At the nose of a 42,000 rpm milling spindle, one part must clamp the front bearings' inner rings, keep cutting fluid out without rubbing, and stop the shaft after 0.1 mm of forward travel in each tool change, so that 3.0 kN (8.1 kN if a holder jams) bypasses the balls. Measured back from the front face of the fixed nozzle ring, the shaft is 42 mm across from -8.5 to 6 mm, threaded M44 × 1 to 17.5 mm and 45.02 mm across from 20 mm, and the first inner ring, 52.7 mm across, starts at 22 mm; the nozzle ring's bore is 71 mm down to 4 mm and 77 mm down to 10 mm, and the cover behind it has a 52.6 mm bore down to 19 mm, with seal air leaving its front face at 37 mm radius. The part is tightened from the front, where the finished shaft is also trim-balanced, and 300 are needed a year.

Clamping, sealing and stopping all happen round the same thread, so one nut does the three jobs. It is turned from 42CrMo4, drilled, tapped and ground.

A 76 mm rim stands 0.1 mm behind the nozzle ring's 71 mm lip. Inside the chamfers they overlap on about 390 mm², so a jammed holder gives 8,100 / 390 = 21 MPa. Grinding the hub's end moves the nut back, which sets the gap to suit each spindle's bearings.

The 52 mm hub runs 0.3 mm clear of the cover. Seal air enters ahead of this gap and blows out round the rim, and two grooves 1 mm deep break up any creeping fluid. A 42.02 mm bore ahead of the thread centres the nut, which a thread alone would not do.

The front face has twelve M4 holes for balancing screws and four 4 mm holes for a pin spanner. At 42,000 rpm the rim moves at 167 m/s, so away from the holes its hoop stress is at most 7,850 × 167² = 219 MPa, well within this steel.

CAD program (FreeCAD, mm):

```python
"""Nose nut. z runs to the rear from its front face, which lies 2.5 mm ahead of the nozzle ring's front face."""

import math

import FreeCAD as App
import Part
from FreeCAD import Vector

EDGE = 0.4  # chamfer on turned edges
FIT = 0.02


def evenly(count, first=0):
    return [first + 360 * k / count for k in range(count)]


def ring(radius, *angles):
    return [(radius * math.cos(math.radians(a)), radius * math.sin(math.radians(a))) for a in angles]


BODY_D = 120
X_NOSE_NUT = -2.5
FRONT_BORE = 45
X_FRONT_PAIR = 22
NUT_D, NUT_RIM_D, NUT_HUB_D, NOSE_THREAD, SHAFT_NOSE_D = 70, 76, 52, 44, 42
LIP_L = 4
STOP_GAP = 0.1

# Lengths of the turned faces: diameter, up to z, chamfers at the two ends
OUTSIDE = [(NUT_D, LIP_L + STOP_GAP - X_NOSE_NUT, (0.8, 0)),
           (NUT_RIM_D, 12, (EDGE, EDGE)),
           (NUT_HUB_D, X_FRONT_PAIR - X_NOSE_NUT, (EDGE, EDGE))]
INSIDE = [(SHAFT_NOSE_D + FIT, 7, (0.8, 0)),
          (NOSE_THREAD, 21.5, (0, 0.6)),
          (FRONT_BORE + 0.2, X_FRONT_PAIR - X_NOSE_NUT, (EDGE, EDGE))]

# Grooves: z of the middle, width, diameter of the floor
GROOVES = [(z, 1.5, NUT_HUB_D - 2) for z in (15.5, 18.5)]
RECESSES = [(8.5, 3, NOSE_THREAD + 0.6)]  # grooves in the bore

# Holes along the axis from the front face: places, depth, diameter, pitch
NOSE_NUT_HOLES = [(ring(28.5, *evenly(12)), 6, 4, 0.7),  # balancing holes M4
                  (ring(30.5, *evenly(4, -15)), 6, 4, 0)]  # spanner holes


def outline(start, steps, side):
    """(radius, z) along a stepped outside (side 1) or bore (side -1), with its proud corners chamfered."""
    points = []
    z = start
    for i, (d, to, edges) in enumerate(steps):
        r = d / 2
        rise = side * (r - steps[i - 1][0] / 2) if i > 0 else math.inf
        fall = side * (r - steps[i + 1][0] / 2) if i + 1 < len(steps) else math.inf
        c0, c1 = (max(0, min(edge, height)) for edge, height in zip(edges, (rise, fall)))
        points += [(r - side * c0, z), (r, z + c0), (r, to - c1), (r - side * c1, to)]
        z = to
    return list(dict.fromkeys((round(r, 4), round(z, 4)) for r, z in points))


def point_length(d, angle=140):
    return d / 2 / math.tan(math.radians(angle / 2))


def twist_drill(d, depth, place):
    shank = Part.makeCylinder(d / 2, depth, place)
    point = Part.makeCone(d / 2, 0, point_length(d), place + Vector(0, 0, depth))
    return shank.fuse(point)


def core(d, pitch):
    """The stock drill for a thread."""
    return round(d - pitch + 0.001, 1)


# Turned body
profile = [Vector(r, 0, z) for r, z in outline(0, OUTSIDE, 1) + outline(0, INSIDE, -1)[::-1]]
face = Part.Face(Part.makePolygon(profile + [profile[0]]))
body = face.revolve(Vector(0, 0, 0), Vector(0, 0, 1), 360)

for z, width, d in GROOVES:
    base = Vector(0, 0, z - width / 2)
    body = body.cut(Part.makeCylinder(BODY_D / 2, width, base).cut(Part.makeCylinder(d / 2, width, base)))
for z, width, d in RECESSES:
    body = body.cut(Part.makeCylinder(d / 2, width, Vector(0, 0, z - width / 2)))

# Holes
for places, depth, d, pitch in NOSE_NUT_HOLES:
    for x, y in places:
        place = Vector(x, y, 0)
        if pitch:
            # tapped to depth, and drilled three pitches further
            body = body.cut(Part.makeCylinder(d / 2, depth, place))
            body = body.cut(twist_drill(core(d, pitch), depth + 3 * pitch, place))
        else:
            body = body.cut(twist_drill(d, depth, place))

result = body.removeSplitter()
Part.show(result)
```
